A hydraulic rotary actuator in an underwater arm has four pressure pots, two side by side at each end. They merely push into the housing. I need what holds a pair in place.

Datum is the midpoint between the two pots, on their outer shoulders. The pot axes lie 32 mm either side. Each shoulder is 34 mm across. From its middle a 16 mm boss stands out 16.5 mm, and a hose fitting sits on the boss's end, which must stay reachable. The housing has two M8 threads, 55 mm either side of the datum and 97 mm below the shoulders.

Pressure acts on a 28 mm bore: 130 bar in work, and 175 if a relief valve sticks. At the end of travel one pot of the pair is under pressure while a piston strikes the floor of the other as hard. Sea water. Two ends per vehicle, 24 a year.

At 175 bar a 28 mm bore pushes with 10.8 kN, and at the end of travel both pots push at once. A single bridge over the pair, drawn down by two long M8 screws, carries this with one screw's pull per pot.

I cut it by laser from 15.88 mm 6061-T6 plate and drill it in a jig. The plate stays just below the ends of the 16.5 mm bosses, which pass through 16.5 mm holes, so the hose fittings seat freely.

Each pot stands 23 mm inside its screw. The bending moment is 10.8 kN x 23 mm = 248 N·m. The weakest section lies across a boss hole, where 44 - 16.5 = 27.5 mm of width remains: 214 MPa, against a yield of about 276. The screws' preload bends the plate in the same way, so I hold it to about 11 kN each.

The outline is 44 mm wide over the pots and narrows to 22 round the 9 mm screw holes.

CAD program (CadQuery, mm):

```python
"""Roll end plate."""

import math
import cadquery as cq

rack_y = 32
end_plate_t = 15.88
tie_y = 55


def make_roll_end_plate():
    """Holds two pots in their seats, against 8 kN each in work and 10.8 kN if a relief valve sticks."""
    lean = math.asin((22 - 11) / (tie_y - rack_y))
    c, s = math.cos(lean), math.sin(lean)
    return (
        cq.Workplane("XY")
        .moveTo(22, -rack_y)
        .lineTo(22, rack_y)
        .tangentArcPoint((22 * c, rack_y + 22 * s), relative=False)
        .lineTo(11 * c, tie_y + 11 * s)
        .threePointArc((0, tie_y + 11), (-11 * c, tie_y + 11 * s))
        .lineTo(-22 * c, rack_y + 22 * s)
        .tangentArcPoint((-22, rack_y), relative=False)
        .lineTo(-22, -rack_y)
        .tangentArcPoint((-22 * c, -rack_y - 22 * s), relative=False)
        .lineTo(-11 * c, -tie_y - 11 * s)
        .threePointArc((0, -tie_y - 11), (11 * c, -tie_y - 11 * s))
        .lineTo(22 * c, -rack_y - 22 * s)
        .tangentArcPoint((22, -rack_y), relative=False)
        .close()
        .extrude(end_plate_t)
        .faces(">Z").workplane(origin=(0, 0, end_plate_t))
        .pushPoints([(0, -rack_y), (0, rack_y)])
        .hole(16.5)
        .faces(">Z").workplane(origin=(0, 0, end_plate_t))
        .pushPoints([(0, -tie_y), (0, tie_y)])
        .hole(9)
    )


result = make_roll_end_plate()
```
